A heater's control board carries mains voltage and sits in a small open-topped plastic case inside the base. It needs a cover.

- Case: its rim measures 60.5 x 48.5 mm outside and lies 17.4 mm above the board's upper face.
- Board: 56 x 44 mm and 1.6 mm thick, lying loose on two bosses and, at the opposite edge, two thin posts. From its centre, it has 3.2 mm holes at x -21 and x 8.5, both at y -17. It must be held down.
- Tallest parts on the board: a relay of 15.7 mm and terminals of 13.8 mm.
- Two 2.9 mm tapping screws come up from below through base wall, case and board, and stand about 10 mm above the board. They should hold everything together.
- The leads leave through a gap in the case's wall at the opposite edge, y +22. It is some 50 mm wide and open up to the rim.
- The cover must not feed a fire. Warm, dusty surroundings; 50,000 a year.

The screws arrive from below, so the lid can be the nut for the whole stack. Two posts reach down 17.4 mm to the board and press it on its bosses, while the plate rests on the case's rim. This clears the relay by 1.7 mm.

The posts are 6.4 mm at the root and 6 mm at the end, for draft, with a 0.8 mm fillet at the root. Their holes taper from 2.4 to 2.1 mm and are 13.4 mm deep, so the 10 mm of screw cuts its own thread and does not bottom.

The plate is 2 mm thick, about the same as the posts' walls. But the holes end 4 mm below the plate, and there the posts are solid and over 6 mm thick, so sink marks will show above them. Inside the base these do no harm; holes carried up to the plate's underside, 17.4 mm deep, would lessen them. Flame-retardant ABS, injection moulded, is parted at the plate's underside and gated at its edge; there is no undercut.

One weakness remains: both posts lie at one edge, so the edge above the leads only rests on the case, at its two ends, and can be lifted a little.

The part in OpenSCAD (millimetres):

```openscad
// Case lid.

$fn = 96;

PILOT = 2.2;  // for 2.9 screws
DRAFT = 0.6;
ROOT_FILLET = 0.8;
BOARD_SIZE = [56, 44, 1.6];
BOARD_HOLES = [[-21, -17], [8.5, -17]];
BOARD_UP = 6;
CASE_WALL = 2;
HEADROOM = 17.4;  // the relay stands 15.7 over the board and the terminals 13.8
CASE_H = BOARD_UP + BOARD_SIZE[2] + HEADROOM;
POST_ROOT = 6.4;
POST_TIP = 6;
eps = 0.01;

// the lid carries on from the case's rim, which the draft has drawn in
margin = CASE_WALL - CASE_H * tan(DRAFT);
length = BOARD_SIZE[0] + 1 + 2 * margin;
width = BOARD_SIZE[1] + 1 + 2 * margin;
corner = 1 + margin;

// Revolves the points [diameter, z] about the vertical through (x, y).
module turned(profile, x, y) {
    points = [
        [0, profile[0][1]],
        for (p = profile) [p[0] / 2, p[1]],
        [0, profile[len(profile) - 1][1]]
    ];
    translate([x, y, 0])
        rotate_extrude()
            polygon(points);
}

module plate() {
    hull()
        for (x = [-1, 1], y = [-1, 1])
            translate([x * (length / 2 - corner), y * (width / 2 - corner), 0])
                cylinder(h = CASE_WALL, r1 = corner, r2 = corner - CASE_WALL * tan(DRAFT));
}

// A tapered post, its root filleted into the underside of the plate.
module post(x, y) {
    lean = atan((POST_ROOT - POST_TIP) / 2 / HEADROOM);
    fillet_x = POST_ROOT / 2 - ROOT_FILLET * tan(lean) + ROOT_FILLET / cos(lean);
    steps = $fn / 4;
    root = [
        for (i = [0 : steps])
            let (a = 90 + (90 - lean) * i / steps)
            [2 * (fillet_x + ROOT_FILLET * cos(a)), ROOT_FILLET * (sin(a) - 1)]
    ];
    turned(concat([[2 * fillet_x, CASE_WALL / 2]], root, [[POST_TIP, -HEADROOM]]), x, y);
}

difference() {
    union() {
        plate();
        for (p = BOARD_HOLES)  // posts that press the board down
            post(p[0], p[1]);
    }
    for (p = BOARD_HOLES)
        turned([
            [PILOT - 0.1, -4],
            [PILOT + 0.2, -HEADROOM],
            [PILOT + 0.2, -HEADROOM - eps]
        ], p[0], p[1]);
}
```
